Background: a plastic pressure housing, 100 mm across, lies along a cage and is held up against a fixed support above it. The part wanted is the lower half of that clamp.

Measured from the housing's axis:
- The support's flat underside lies 2 mm above the axis and is 35 mm long along the housing.
- At one end a 4 mm steel seat lies under the support and must be gripped. A 10.4 mm slot in it lets the bolt on that side through.
- Two M6 through-bolts stand 57 mm either side. Nuts on 12.5 mm disc springs push up from below, with 550 N at the seat's side and 260 N at the other.
- A cage bar leaves 65 mm of room on the seat's side.

The housing weighs about 6 kg, hangs in three such clamps, and can be snatched at three times its weight. It must not be scored. Everything is wet with sea water. Make 120 a year.

Sprung bolts pull this half upward, so it works as a cradle under the housing. Acetal won't score a plastic housing or corrode, and a flat profile 35 mm thick can be routed from plate and then drilled in a jig, with no mould.

The bore is the housing's own 100 mm and the band round it is 10 mm thick. The top faces stop 2 mm below the axis. With the support 2 mm above it, that leaves exactly the 4 mm of the steel seat, which is gripped at one end while the gap stays open at the other.

The lugs are 34 mm deep and reach 63 mm from the axis, 2 mm short of the cage bar. Their 6.6 mm holes clear the M6 bolts. Where the lugs' undersides run into the band, the corners have a 6.5 mm radius, just over that of the 12 mm cutter.

The model, in OpenSCAD:

```openscad
// Clamp cap. The housing's axis is z, y points up, and the seat lies toward -x.

$fn = 192;

ROD = 10;
CAGE_W = 300;
SIDE = CAGE_W / 2 - ROD;  // the cage bar's middle, from the cage's centre line
SEAT_T = 4;
CLAMP_T = 35;
CLAMP_GAP = SEAT_T / 2;
CLAMP_LUG = 34;
CLAMP_BOLT = 57;
CLAMP_CORNER = 6.5;
CLAMP_CAP_R = 60;
RACK_PLAY = 2;
BRIDGE_END = SIDE - ROD / 2 - RACK_PLAY;
CTD_Y = -70;
CTD_D = 100;
CLEAR_M6 = 6.6;
eps = 0.01;

half = BRIDGE_END + CTD_Y;
foot = -CLAMP_GAP - CLAMP_LUG;

module outline() {
    difference() {
        // rounds the inner corners between the lugs and the cap
        offset(r = -CLAMP_CORNER) offset(delta = CLAMP_CORNER) union() {
            intersection() {
                circle(CLAMP_CAP_R);
                translate([-CLAMP_CAP_R, -CLAMP_CAP_R - CLAMP_GAP])
                    square([2 * CLAMP_CAP_R, CLAMP_CAP_R]);
            }
            translate([-half, foot]) square([2 * half, CLAMP_LUG]);
        }
        circle(d = CTD_D);
    }
}

module clamp_cap_holes() {
    for (k = [-1, 1])
        translate([k * CLAMP_BOLT, -CLAMP_GAP + eps, CLAMP_T / 2])
            rotate([90, 0, 0])
                cylinder(d = CLEAR_M6, h = CLAMP_LUG + 2 + eps);
}

// Two sprung through-bolts draw it and the housing up into the support. The one on the seat's side pulls 550 N and the other 260, so the seat stays gripped
difference() {
    linear_extrude(CLAMP_T) outline();
    clamp_cap_holes();
}
```
